White lower head of a pet camera robot; it joins camera, electronics and ears to the running gear. Datum: floor, midway between the axles; x left, y back, z up.

- Fenders: crowns of 24 mm radius about x ±37, z 16.5; 3.4 mm holes at y -24, 13; screws (±16, 1 and 26).
- Chassis: screws (±14, 14 and 38), z 35.4.
- Camera: ball of 42.5 mm radius about y -15, z 66, cut flat to 37 mm wide; 12 mm pivot at x 22.4; motor bracket feet (-27.5, -26 and 12, 58).
- Board, underside z 46.5: holes (22.5, 4.5), (-16, 6.8), (±22.5, 35.5).
- Ears: 46.4 mm, axis y 1, z 65.7; screws (±38.3, 1, 46.8).
- Black cap: joints (±33, -35, 78), (±32, 24, 97); seam level at z 60.7 in front, 97 at y 28.
- Rear: USB-C (7, z 49.7), plug body 12.35 x 6.5; switch (-8, z 50.3); 8 mm camera (0, z 80).
- Leads: battery's and motors' from below to the board's underside at (0, 13.5), (±4.4, 6); camera's 2.8 mm harness, gripped at (31.5, 7.5, 66.5).

1.4 W of heat; 50 N pulls; 50,000 a year.

So many neighbours meet here that one ABS moulding should locate them all. The cavity leaves downward. One slide forms each ear opening, and a third the rear ports and vents.

Most walls are 2.5 mm and the floor 2.2 mm. The floor arches over the fenders with 0.15 mm of gap, and four 3 mm pegs locate them. Where the camera dips through, the floor opens 0.6 mm clear of its ball.

Posts rise from the floor to the board, the bracket's feet and the pivot's saddle, whose half-bore of 12.25 mm leaves the pivot 0.25 mm. The cap's four towers are 7.6 mm thick and hollow from below, so their screws stay out of sight. 

The ear openings are 46.7 mm wide. Three ribs behind each take a squeeze off the ear's fixing. The USB port has a 13 x 7.2 mm pocket for the plug's body, and ten slots of 1.6 x 16 mm let warm air out.

The model, in CadQuery:

```python
"""Head shell."""

import math
import cadquery as cq

DRAFT = 0.7  # degrees, on hidden walls, posts and bores
WALL = 2
PILOT, CLEAR, WELL, POST = 1.6, 2.3, 4.6, 4.4  # for thread-forming screws of 2: pilot, clearance hole, head's well, boss
AXLE_Y, AXLE_Z, TRACK_X = 40, 16.5, 37
TILT_Y, TILT_Z = -15, 66
HEAD_WALL, CREST_EXTRA, EDGE_R = 2.5, 0.5, 1.2  # the crest's wall is that much thicker
FLOOR_Z, FLOOR_T, SEAM_Z, SEAM_R = 35.4, 2.2, 60.7, 2.5
SEAM = [(-33.3, SEAM_Z), (-32.5, 69.5), (-29.8, 77.6), (-24, 83.7), (-14.8, 89), (-1.5, 92.6), (13.5, 94.9), (28, 97), (70, 100)]  # y, z: over the ears
BAND_PLAN = [(37.5, -62, 50), (41.7, -47, SEAM_Z), (44, -35, 70), (45.6, -20, 85), (46.4, -4, 92), (46, 12, 95), (44.3, 24, 97), (40.3, 34, 98), (32, 43, 98), (18, 47.4, 98), (0, 48.2, 98)]
STEP_PLAN = [(33.3, -62, SEAM_Z), (36.1, -52, SEAM_Z), (38.4, -42, SEAM_Z), (40.2, -25, 100), (41.4, -5, 105), (41.2, 10, 108), (39.8, 22, 110), (36, 32, 111), (28.5, 39, 112), (16, 42.6, 112), (0, 43.6, 112)]
CROWN_X = 50
CREST_X = 36
BAND_CHIN = [(-32, 28, 0), (-40.5, 40, 0), (-44.6, 48, 0), (-46.4, 56, 0), (-46.9, 67, 0)]
STEP_CHIN = [(-45.6, 28, 2), (-49.9, 39, 2), (-52, 48, 2), (-52.9, 56, 2), (-53.3, 67, 2)]
CREST_CHIN = [(-48, 30, 7.4), (-53.9, 38, 7.4), (-57.3, 44.5, 7.4), (-59.4, 52.5, 7.4), (-60.4, 67, 7.4)]
CHIN_PLATE = [(-44, 33.9, 35.2, 10), (-62, 28.3, 40.2, 7)]  # y, half width, lower edge, corner radius
WINDOW = [(41, 15.2, -9.6, 67.5, 4.5, 5.5), (50, 21.2, -21.4, 83, 7, 10)]  # on balls about the tilt axis: radius, half width, lower and upper angle, lower and upper corner
FACE_R, FACE_GAP = 42.5, 0.6
FENDER_GAP = 0.15
TOWER_D = 7.6
CAP_POSTS = [(33, -35, 78), (-33, -35, 78), (32, 24, 97), (-32, 24, 97)]  # x, y, z where cap and tower meet
HEAD_SCREWS = [(14, 14), (-14, 14), (14, 38), (-14, 38)]
FENDER_SCREWS = [(16, 1), (16, 26), (-16, 1), (-16, 26)]
PEGS_Y, PEG_D, PEG_H = (-24, 13), 3, 1.9
WELL_X, WELL_Y = 19.3, -3  # the opening in the floor: half width, back edge
HATCH_X = 9.3
FLOOR_HATCH = (1.5, 24)
SADDLE_X = 22.4
SADDLE_SPAN = 10
PIVOT_D = 12
PIVOT_PLAY = 0.25
BRACKET_FEET = (-26, 12)
FOOT_X = -27.5
FOOT_Z = 58
BASE_Z, BASE_T = 46.5, 1.6
BASE_BACK, BASE_GAP = 43.5, 0.6  # the base board's rear edge, and its room to the wall
BASE_HOLES = [(22.5, 4.5), (-16, 6.8), (22.5, 35.5), (-22.5, 35.5)]
USB_X = 7
SWITCH_X = -8
REAR_EYE_Z = 80
REAR_EYE_D = 8
USB_Z, SWITCH_Z, PORT_FLOOR_Y = BASE_Z + BASE_T + 1.6, BASE_Z + BASE_T + 2.2, 45.1
VENTS_X, VENT_W, VENT_H, VENT_Z = [11 + 3.5 * k for k in range(5)], 1.6, 16, 82  # in the back wall, on each side of the rear camera
GRIP_GAP = 2.5
GRIP_AT = (31.5, 7.5, 66.5)
EAR_Y = 1
EAR_Z = 65.7
EAR_R = 23.2
EAR_X = 42.6
TONGUE_X = 38.3
TONGUE_Z = 46.8
SEAT_Y, SEAT_TOP = 22.3, 77  # ribs in the head on which the ear's rim bears
HOOD_R = 24
FENDER_IN = 19
FENDER_OUT = 55
DECK_Z = 31
X, Y, Z = cq.Vector(1, 0, 0), cq.Vector(0, 1, 0), cq.Vector(0, 0, 1)
TILT_AT = cq.Vector(0, TILT_Y, TILT_Z)


def slope(degrees):
    return math.tan(math.radians(degrees))


def peg(at, along, d, length, draft=DRAFT):
    """A round post or hole of diameter d at its start, which narrows by the draft."""
    if draft:
        return cq.Solid.makeCone(d / 2, d / 2 - length * slope(draft), length, cq.Vector(at), along)
    return cq.Solid.makeCylinder(d / 2, length, cq.Vector(at), along)


def pilot(at, along, d=PILOT, depth=7):
    """A screw's pilot hole with its lead-in; it has the size d at 2 below its mouth."""
    return turned([(d / 2 + 0.3, -0.1), *[(d / 2 + (2 - h) * slope(DRAFT), h) for h in (0.2, depth)]], at, along)


def turned(rows, at=(0, 0, 0), along=Z):
    """A solid of revolution from rows of radius and height."""
    points = [(0, rows[0][1]), *rows, (0, rows[-1][1])]
    solid = cq.Workplane("XZ").polyline(points).close().revolve(360, (0, 0), (0, 1)).val()
    return solid.moved(cq.Location(cq.Plane(cq.Vector(at), None, along)))


def rounded(width, height, radius=0):
    """A rectangle with rounded corners."""
    sketch = cq.Sketch().rect(width, height)
    return sketch.vertices().fillet(radius).reset() if radius else sketch


def pad(at, along, across, width, depth, length, radius=0, draft=DRAFT):
    """A rib, pad or pocket: width (along across) by depth at its start, which narrows by the draft."""
    less = length * slope(draft)
    start = rounded(width, depth, radius)
    end = rounded(width - 2 * less, depth - 2 * less, radius and radius - less)
    plane = cq.Plane(cq.Vector(at), across, along)
    return cq.Workplane(plane).placeSketch(start, end.moved(cq.Location((0, 0, length)))).loft(ruled=True).val()


def ball(radius, at):
    return cq.Solid.makeSphere(radius, cq.Vector(0, 0, 0), Z, -90, 90, 360).moved(cq.Location(cq.Plane(at, Y, X)))


def knots(line):
    run = [0]
    for a, b in zip(line, line[1:]):
        run.append(run[-1] + math.dist(a[:2], b[:2]))
    return run


def normals(line):
    """Unit vectors to the right of a flat curve, at its points."""
    run = knots(line)
    curve = cq.Edge.makeSpline([cq.Vector(*p[:2]) for p in line], parameters=run)
    return [cq.Vector(t.y, -t.x) for t in (curve.tangentAt(k, mode="parameter") for k in run)]


def shut(points, spacing, corners=()):
    """A spline through the points, closed by straight lines over the corners."""
    points = [cq.Vector(p) for p in points]
    ends = [points[-1], *[cq.Vector(c) for c in corners], points[0]]
    return cq.Wire.assembleEdges([cq.Edge.makeSpline(points, parameters=knots(spacing)), *[cq.Edge.makeLine(a, b) for a, b in zip(ends, ends[1:])]])


def both_sides(plan):
    return [*plan, *[(-p[0], *p[1:]) for p in plan[-2::-1]]]


def tier_walls(plan, lean, wall, z0, z1):
    """The upright walls of a tier; they lean outward by so many degrees as they rise."""
    plan = both_sides(plan)
    ways = normals(plan)
    return cq.Solid.makeLoft([shut([cq.Vector(x, y, h) + n * (slope(lean) * (h - z) - wall) for (x, y, z), n in zip(plan, ways)], plan) for h in (z0, z1)], True)


def tier_roof(line, wall, corners, half=CROWN_X):
    """All that lies under or behind a crowned side line."""
    ways = normals(line)
    return cq.Solid.makeLoft([shut([(side * half, y + n.x * (wall + drop * abs(side)), z + n.y * (wall + drop * abs(side))) for (y, z, drop), n in zip(line, ways)], line, [(side * half, *c) for c in corners]) for side in (-1, 0, 1)])


def tier(walls, roof, radius, front=False):
    """A tier is what lies within its walls and under its roof; the edge where they meet is rounded."""
    solid = walls.intersect(roof).clean().Solids()[0]
    if not radius:
        return solid
    boxes = [(e, e.BoundingBox()) for e in solid.Edges()]
    rim = [e for e, b in boxes if b.zlen > 20 and (b.ymax < -30 and b.zmax < 70 if front else b.ylen > 30)]
    return solid.fillet(radius, rim)


def jaw(wall=0):
    """The head shell's outside or, with a wall, the room in it; floor and seam are cut later."""
    low, radius = 31, 0 if wall else EDGE_R
    band = tier(tier_walls(BAND_PLAN, 2, wall, low, 103 + wall), tier_roof(BAND_CHIN, wall, [(-35, 110), (60, 110), (60, 25)]), radius, True)
    step = tier(tier_walls([(x, y, SEAM_Z) for x, y, _ in STEP_PLAN], 1, wall, low + 1, 64 + wall / 2), tier_roof(STEP_CHIN, wall, [(-36, 67), (-28, 25)]), radius, True)
    plate = [rounded(2 * (half - wall), 2 * (70 - z - wall), r - wall).moved(cq.Location((0, 0, -y))) for y, half, z, r in CHIN_PLATE]
    plate = cq.Workplane("XZ", origin=(0, 0, 70)).placeSketch(*plate).loft(ruled=True).val()
    crest = tier(plate, tier_roof(CREST_CHIN, wall and wall + CREST_EXTRA, [(-40, 67), (-36, 30)], CREST_X), 0)
    if not wall:
        crest = crest.fillet(EDGE_R, [e for e in crest.Edges() if e.BoundingBox().ymax < -45.5 and e.BoundingBox().zmin < 60])
    return band.fuse(step, crest)


def below_seam():
    """All that lies on the white side of the seam."""
    arch = [cq.Vector(-70, y, z) for y, z in SEAM]
    run = knots(SEAM)
    curve = cq.Edge.makeSpline(arch, parameters=run)

    def left(u):
        t = curve.tangentAt(u, mode="parameter")
        return cq.Vector(0, -t.z, t.y)

    def centre(u):
        return curve.positionAt(u, mode="parameter") + left(u) * SEAM_R

    # where the corner's arc touches the curve
    low, high = 0, run[1]
    for _ in range(50):
        touch = (low + high) / 2
        if centre(touch).z < SEAM_Z + SEAM_R:
            low = touch
        else:
            high = touch

    middle = centre(touch)
    start = curve.positionAt(touch, mode="parameter")
    foot = cq.Vector(-70, middle.y, SEAM_Z)
    halfway = middle - (left(touch) + Z).normalized() * SEAM_R
    ends = [arch[-1], cq.Vector(-70, arch[-1].y, 0), cq.Vector(-70, -80, 0), cq.Vector(-70, -80, SEAM_Z), foot]
    outline = cq.Wire.assembleEdges(
        [
            curve.trim(touch, run[-1]),
            *[cq.Edge.makeLine(a, b) for a, b in zip(ends, ends[1:])],
            cq.Edge.makeThreePointArc(foot, halfway, start),
        ]
    )
    return cq.Solid.extrudeLinear(cq.Face.makeFromWires(outline), X * 140)


def on_ball(x, angle, radius):
    """The point at x and so many degrees above straight ahead, on a ball about the tilt axis."""
    r = math.sqrt(radius**2 - x**2)
    return TILT_AT + cq.Vector(x, -r * math.cos(math.radians(angle)), r * math.sin(math.radians(angle)))


def window():
    """The bevelled opening for the camera's face."""
    rings, bulge = [], 1 - math.sqrt(0.5)
    for radius, half, low, high, r0, r1 in WINDOW:
        a0, a1 = (math.degrees(r / radius) * 1.1 for r in (r0, r1))
        side = [(half, low + a0 + (high - a1 - low - a0) * k / 4) for k in range(5)]
        rim = [(0, low), (half - r0, low), (half - r0 * bulge, low + a0 * bulge), *side, (half - r1 * bulge, high - a1 * bulge), (half - r1, high - 0.3), (0, high)]
        points = [on_ball(x, a, radius) for x, a in both_sides(rim)[:-1]]
        rings.append(points[1:] + points[:2])
    out = on_ball(0, 30, 1) - TILT_AT
    inner, outer = ([TILT_AT + out * far + (p - TILT_AT - out * (p - TILT_AT).dot(out)) * size for p in ring] for ring, far, size in zip(rings, (15, 60), (0.6, 1.05)))
    corners = (0, 2, 6, 8, 10, 12, 16, 18, 20)
    wires = [cq.Wire.assembleEdges([cq.Edge.makeSpline(ring[i : j + 1], parameters=list(range(j - i + 1))) for i, j in zip(corners, corners[1:])]) for ring in (inner, *rings, outer)]
    return cq.Solid.makeLoft(wires, True)


def hood(radius, x0, x1):
    """The fender's crown above the axles: a barrel with ball ends, between two upright planes."""
    h0, h1 = (math.sqrt(radius**2 - (x - TRACK_X) ** 2) for x in (x0, x1))

    def section(y):
        return (
            cq.Workplane("XZ", origin=(0, y, AXLE_Z))
            .moveTo(x0, 0)
            .lineTo(x1, 0)
            .lineTo(x1, h1)
            .threePointArc((TRACK_X, radius), (x0, h0))
            .close()
        )

    front = section(-AXLE_Y).revolve(90, (0, 0), (1, 0))
    back = section(AXLE_Y).revolve(90, (0, 0), (-1, 0))
    return section(AXLE_Y).extrude(2 * AXLE_Y).union(front).union(back)


def under_floor(rise):
    """All that lies under the head's floor, which arches over both fenders."""
    arch = hood(HOOD_R + FENDER_GAP + rise, FENDER_IN - 3, FENDER_OUT + 3)
    return (
        cq.Workplane("XY")
        .box(140, 160, FLOOR_Z + rise, centered=(True, True, False))
        .union(arch)
        .union(arch.mirror("YZ"))
        .val()
    )


def drum_well():
    """Where the drum dips through the head's floor."""
    room = cq.Solid.makeBox(2 * WELL_X, WELL_Y + 70, 42, cq.Vector(-WELL_X, -70, 20))
    return ball(FACE_R + FACE_GAP, TILT_AT).intersect(room).Solids()[0]


def hatch(span):
    """The leads' way through the head's floor or the chassis' deck"""
    return pad((0, sum(span) / 2, DECK_Z - 4), Z, X, 2 * HATCH_X, span[1] - span[0], 12, 2, 0)


def shell_posts():
    """Posts on the head's floor that take a screw from above: x, y and the height of their top"""
    posts = [(x, y, BASE_Z) for x, y in BASE_HOLES]
    return posts + [(SADDLE_X, TILT_Y + side * SADDLE_SPAN, TILT_Z) for side in (1, -1)] + [(FOOT_X, y, FOOT_Z) for y in BRACKET_FEET]


def ear_towers():
    return [(side * TONGUE_X, EAR_Y, TONGUE_Z - 0.1) for side in (1, -1)]


def shell_wells():
    """Holes from below: the towers' wells, the cores of the tall posts, the pilots of the chassis and fender screws"""
    wells = [peg((x, y, z - WALL), -Z, WELL, z - 30, -DRAFT) for x, y, z in CAP_POSTS + ear_towers()]
    wells += [peg((x, y, z - 7.5), -Z, 2, z - 35, -DRAFT) for x, y, z in shell_posts() if z > 50]
    return wells + [pilot((x, y, FLOOR_Z), Z) for x, y in HEAD_SCREWS + FENDER_SCREWS]


def back_ports():
    """Openings in the back wall for the USB-C plug, whose overmould is 12.35 x 6.5 at most, the switch and the rear camera"""
    ports = [pad((USB_X, 42.5, USB_Z), Y, X, 9.4, 3.7, 9, 1.7, 0), pad((SWITCH_X, 42.5, SWITCH_Z), Y, X, 5, 2.5, 9, 0.6, 0)]
    ports += [pad((USB_X, PORT_FLOOR_Y, USB_Z), Y, X, 13, 7.2, 9, 1, -2), pad((SWITCH_X, PORT_FLOOR_Y, SWITCH_Z), Y, X, 11, 7.2, 9, 3, -2)]
    return ports + [peg((0, 43, REAR_EYE_Z), Y, REAR_EYE_D + 0.25, 9, 0)]


def back_vents():
    """Air comes in round the drum's foot and leaves here"""
    return [pad((side * x, 40, VENT_Z), Y, X, VENT_W, VENT_H, 12, VENT_W / 2 - 0.1, -0.55) for x in VENTS_X for side in (1, -1)]


def board_relief():
    """A flat in the back wall, behind the base board's edge"""
    return pad((0, BASE_BACK + BASE_GAP - 1, BASE_Z - 1.5), Z, X, 30, 2, 30, 0, -0.55)


def harness_fork():
    """Grips the harness between its loop at the pivot and its plug"""
    top = cq.Vector(GRIP_AT) + Z * 3.5
    slit = pad(cq.Vector(GRIP_AT) - Z * 1.8, Z, X, GRIP_GAP, 6, 6, 0, -0.55)
    return pad(top, -Z, X, 7, 1.5, top.z - 30, 0, -0.55).cut(slit, pad(top - Z * 0.6, Z, X, GRIP_GAP, 6, 1, 0, -45))


def ear_hole(side, start=EAR_X - 3):
    return peg((side * start, EAR_Y, EAR_Z), X * side, 2 * EAR_R + 0.3, 20, 0)


def ear_seat(side):
    """Three ribs behind an ear's rim; they take a squeeze or a knock off its tongue"""
    ribs = [pad((side * (EAR_X + 0.4), EAR_Y + way * SEAT_Y, SEAT_TOP), -Z, X, 8, 1.3, SEAT_TOP - FLOOR_Z, 0, -0.55) for way in (1, -1)]
    ribs += [pad((side * (EAR_X + 1.3), EAR_Y, TONGUE_Z - 1.4), -Z, X, 5, 1.6, 8, 0, -0.55)]
    room = jaw(HEAD_WALL / 2)
    return [rib.intersect(room).Solids()[0].cut(ear_hole(side, EAR_X)) for rib in ribs]


def group(shapes):
    return cq.Workplane("XY").newObject(shapes)


inside = [peg((x, y, z + 1), -Z, TOWER_D, z - 30, -DRAFT) for x, y, z in CAP_POSTS]
inside += [peg((x, y, z), -Z, POST, z - 30, -1) for x, y, z in shell_posts()]
inside += [peg(at, -Z, TOWER_D, 12, -DRAFT) for at in ear_towers()]
inside += [peg((x, y, FLOOR_Z + 8.3), -Z, POST, 12, -1) for x, y in HEAD_SCREWS + FENDER_SCREWS]
inside += [pad((SADDLE_X, TILT_Y, TILT_Z), -Z, X, WALL, 2 * SADDLE_SPAN, 35, 0, -0.55), *ear_seat(1), *ear_seat(-1), harness_fork()]
sunk = under_floor(FLOOR_T / 2)

shell = (
    cq.Workplane(obj=jaw())
    .cut(group([under_floor(0)]))
    .cut(group([jaw(HEAD_WALL).cut(under_floor(FLOOR_T))]))
    .intersect(group([below_seam()]))
    .cut(group([window()]))
    .cut(group([drum_well(), hatch(FLOOR_HATCH), board_relief(), ear_hole(1), ear_hole(-1)]))
    .union(group([post.cut(sunk) for post in inside]))
    .cut(group(shell_wells()))
    .cut(group([turned([(CLEAR / 2, -3), (CLEAR / 2, 0), (POST / 2 + 0.1, 0), (POST / 2 + 0.15, 0.6), (POST / 2 + 0.6, 1.1)], at) for at in CAP_POSTS]))
    .cut(group([pilot(at, -Z, depth=5.5) for at in shell_posts()]))
    .cut(group([peg(at, -Z, CLEAR, 2 * WALL, 0) for at in ear_towers()]))
    .cut(group([peg(TILT_AT + X * (SADDLE_X - 3), X, PIVOT_D + PIVOT_PLAY, 6, 0)]))
    .union(group([turned([(PEG_D / 2 - 0.4, -PEG_H), (PEG_D / 2 - 0.03, 0.5 - PEG_H), (PEG_D / 2, 1)], (side * TRACK_X, y, AXLE_Z + HOOD_R)) for side in (1, -1) for y in PEGS_Y]))
    .cut(group(back_ports() + back_vents()))
)

result = shell
```
